- Closes the outer arm of a cleanroom robot over its motors. Fitters take it off for repairs.
- Datum: elbow axis at the arm's underside; x forward, z up.
- Arm: rim at z 70, 400 × 130 at the foot; foam gasket 1.5, to be squeezed to 1; M4 threads at (219, ±54) and (−13.2, ±49.3).
- Motors inside: up to z 173 at x 107.5; up to z 162 at x 186.7, Ø36 at its top.
- User panel: top at z 201, sloping down 18.5° from x 88; foam on it 3 thick, to be squeezed to 2. M3 screws at (−22, ±26.5) and (156, ±26.5), the front pair square to the slope. Its fittings need a way out from x −40 to 146, 46 wide.
- Shaft at x 275, with Ø38 collars that pass through. Bellows cuff for Ø50, z 163 to 177, under a band clamp.
- Wiped down often; 1,000 a year.

This is a large closed shell with a sloped roof, so I mould it in PC-ABS with 3 mm walls and 1.5° of draft. It parts at its lower edge, and the cavity's steel forms the window and screw holes, so nothing is cut afterwards.

The roof is flat at z 206 over the panel and then falls at 18.5°, parallel to it, which just clears the second motor. A neck, Ø50 outside and Ø44 inside, takes the bellows and passes the collars with 3 mm to spare.

The arm screws sit low, so four flutes, with 1° of draft, run down the sides to a 3 mm floor. The screws clamp thin plastic there, and the tall walls stay out of the joint. Under each, a pad 1 mm high stands on the rim and sets the gasket's squeeze.

At the window, four pads reach 2 mm down to the panel and do the same for its foam. Their holes are slots along x, which allows for moulding shrinkage and for the front screws, which lean 1.5 mm on their way through.

The model, in build123d:

```python
"""Top cover."""

import math
from functools import cache
from build123d import *

def polar(radius, *angles):
    return [(radius * math.cos(math.radians(a)), radius * math.sin(math.radians(a))) for a in angles]


def both_sides(*points):
    return [(x, side * y) for x, y in points for side in (1, -1)]


CLEAR = {3: 3.4, 4: 4.5, 5: 5.5, 6: 6.6, 8: 9}
OUTER_LENGTH = 275
OUTER_REAR_R, OUTER_NOSE_R, OUTER_NOSE_FLAT, OUTER_HEIGHT = 61.5, 65, 63.5, 70
COVER_SCREWS = both_sides((219, 54), *polar(51, 105))
GASKET_SQUEEZED = 1
COVER_PAD = 7
COVER_Z, COVER_TOP, COVER_INSET, COVER_WALL, COVER_DRAFT = OUTER_HEIGHT + GASKET_SQUEEZED, 206, 6, 3, 1.5
COVER_KNEE, COVER_SLOPE, COVER_BROW, COVER_CREST, COVER_BLEND = 88, 18.5, 324, 33, 4.5
COVER_SHOULDERS = [(-62, (47, 14), (61, 52)), (COVER_KNEE, (48, 17), (62, 48)), (COVER_BROW, (48, 7), (62, 19))]  # x; half width and drop, twice
NECK_D, NECK_FROM, NECK_TOP, NECK_FLARE, NECK_BLEND = 50, 162, 176, 11, 2
FLUTE_D, FLUTE_DRAFT = 10.5, 1
WINDOW = (-40, 146, 46, 12)  # from, to, width, corner: the panel lies under it, and the cover lifts off over the panel's fittings
WINDOW_GAP = 2
WINDOW_PAD = (11, 5.8)
WINDOW_SLOT = (6, 3.8)
PANEL_Z, WINDOW_SCREW_Y = COVER_TOP - COVER_WALL - WINDOW_GAP, 26.5
SLOPE_SCREWS = both_sides((71, WINDOW_SCREW_Y))
WINDOW_SCREWS = both_sides((-22, WINDOW_SCREW_Y))  # at the window's rear
BOTTOM = (Align.CENTER, Align.CENTER, Align.MIN)
CUT = Mode.SUBTRACT


def section(*points):
    """Half section through the z axis, from (radius, z) points."""
    return Face(Wire.make_polygon([(r, 0, z) for r, z in points]))


def post(d, z0, z1, at=((0, 0),), mode=Mode.ADD):
    with Locations(*[(x, y, min(z0, z1)) for x, y in at]):
        Cylinder(d / 2, abs(z1 - z0), align=BOTTOM, mode=mode)


def turn(*points, at=((0, 0),), mode=Mode.ADD):
    """A revolved feature about z, at each of the places."""
    with Locations(*at):
        add(Solid.revolve(section(*points), 360, Axis.Z), mode=mode)


def link_plan(r0, r1, length, flat=None, x=0, z=0):
    """Two circles and their tangents; flat cuts the far one square."""
    lean = math.asin((r0 - r1) / length)
    (ax, ay), (bx, by) = polar(r0, 90 - math.degrees(lean))[0], polar(r1, 90 - math.degrees(lean))[0]
    with BuildSketch() as plan:
        with BuildLine():
            ThreePointArc((ax, ay), (-r0, 0), (ax, -ay))
            Line((ax, -ay), (length + bx, -by))
            ThreePointArc((length + bx, -by), (length + r1, 0), (length + bx, by))
            Line((length + bx, by), (ax, ay))
        make_face()
        if flat:
            with Locations((length + flat, 0)):
                Rectangle(r1, 2 * r1, align=(Align.MIN, Align.CENTER), mode=CUT)
    return Pos(x, 0, z) * plan.sketch.face()


def rounded(x0, x1, width, corner, plane=Plane.XY, y=0):
    with BuildSketch(plane) as plan:
        with Locations(((x0 + x1) / 2, y)):
            RectangleRounded(x1 - x0, width, corner)
    return plan.sketch.face()


def slot(start, end, width, plane=Plane.XY):
    with BuildSketch(plane) as plan:
        SlotCenterPoint(((start[0] + end[0]) / 2, (start[1] + end[1]) / 2), end, width)
    return plan.sketch.face()


def level(z):
    return Plane.XY.offset(z)


UP, DOWN = (0, 0, 1), (0, 0, -1)


def outer_plan(inset, z):
    return link_plan(OUTER_REAR_R - inset, OUTER_NOSE_R - inset, OUTER_LENGTH, OUTER_NOSE_FLAT - inset, z=z)


def toward_wall(x, y, reach=30):
    """The point that lies further out from (x, y), square to the outer arm's wall."""
    away = Vector(x - min(max(x, 0), OUTER_LENGTH), y).normalized() * reach
    return x + away.X, y + away.Y


def roof_height(x):
    return COVER_TOP - max(x - COVER_KNEE, 0) * math.tan(math.radians(COVER_SLOPE))


def roof_section(x, top, middle, edge, wall):
    """Flat crest and a rounded shoulder on each side."""
    crest, bulge, eave = (COVER_CREST - 0.3 * wall, top - wall), (middle[0] - 0.8 * wall, top - middle[1] - 0.65 * wall), (edge[0] - 0.8 * wall, top - edge[1] - 0.65 * wall)
    right, left = ([Vector(x, side * y, z) for y, z in (crest, bulge, eave, (eave[0], 0))] for side in (1, -1))
    return Wire([Edge.make_line(left[0], right[0]), Edge.make_three_point_arc(*right[:3]), Edge.make_line(*right[2:]), Edge.make_line(right[3], left[3]), Edge.make_line(left[3], left[2]), Edge.make_three_point_arc(*left[2::-1])])


@cache
def cover_body(wall=0):
    """The cover as one solid; with a wall, the room inside it."""
    stations = [roof_section(x, roof_height(x), middle, edge, wall) for x, middle, edge in COVER_SHOULDERS]
    brow = COVER_SHOULDERS[-1]
    stations.append(roof_section(brow[0] + 12 - wall, roof_height(brow[0]) - 11, *brow[1:], wall))
    neck, lean = NECK_D / 2 - wall, math.tan(math.radians(NECK_FLARE))
    with BuildPart() as body:
        extrude(outer_plan(COVER_INSET + wall, COVER_Z), COVER_TOP - COVER_Z + 5, UP, taper=COVER_DRAFT)
        add(Solid.make_loft(stations, ruled=True), mode=Mode.INTERSECT)
        sides = body.faces().filter_by(lambda f: f.bounding_box().min.Z < COVER_Z + 1).edges()
        fillet(sides.filter_by(lambda e: e.bounding_box().min.Z > COVER_Z + 1), COVER_BLEND - wall)
        step = NECK_FROM - wall
        turn((0, 120), (neck + 2 + (step - 120) * lean, 120), (neck + 2, step), (neck + 0.2, step + 1), (neck - 0.2, NECK_TOP), (0, NECK_TOP), at=[(OUTER_LENGTH, 0)])
        fillet(body.edges(Select.NEW), NECK_BLEND + wall)
        for x, y in COVER_SCREWS:  # flutes down to the screws
            depth = COVER_TOP - COVER_Z - COVER_WALL + wall
            extrude(slot((x, y), toward_wall(x, y), FLUTE_D + 2 * wall + 2 * depth * math.tan(math.radians(FLUTE_DRAFT)), level(COVER_TOP + 0.5)), depth + 0.5, DOWN, taper=FLUTE_DRAFT, mode=CUT)
    return body.part


def slope_frame(run=0, lift=0):
    """On the panel's slope, so far down from its knee: x runs downhill."""
    return Pos(COVER_KNEE, 0, PANEL_Z) * Rot(0, COVER_SLOPE, 0) * Pos(run, 0, lift)


SLOPE_ROOF = (COVER_TOP - PANEL_Z) * math.cos(math.radians(COVER_SLOPE))  # from the panel to the roof's outside
PADS_AT = WINDOW_SCREWS + [(slope_frame(run, SLOPE_ROOF / 2).position.X, y) for run, y in SLOPE_SCREWS]


def ovals(length, width, at, z):
    """Slots along x."""
    return [slot((x - (length - width) / 2, y), (x + (length - width) / 2, y), width, level(z)) for x, y in at]


@cache
def cover_room():
    """The room inside the cover, less the pads that reach down to the panel."""
    with BuildPart() as pads:
        extrude(ovals(*WINDOW_PAD, PADS_AT, 150), COVER_TOP - 150, UP)
        add(Pos(0, 0, -WINDOW_GAP) * cover_body(COVER_WALL), mode=CUT)
    return cover_body(COVER_WALL) - pads.part


@cache
def cover_openings():
    """The window over the panel and the screw holes; the die forms them along z."""
    with BuildPart() as openings:
        extrude(rounded(*WINDOW, level(150)), COVER_TOP - 149, UP)
        extrude(ovals(*WINDOW_SLOT, PADS_AT, 150), COVER_TOP - 149, UP)
        post(CLEAR[4], OUTER_HEIGHT, COVER_Z + COVER_WALL, COVER_SCREWS)
    return openings.part


with BuildPart() as cover:
    add(cover_body())
    add(cover_room(), mode=CUT)
    post(COVER_PAD, OUTER_HEIGHT, COVER_Z, COVER_SCREWS)
    add(cover_openings(), mode=CUT)

result = cover.part
```
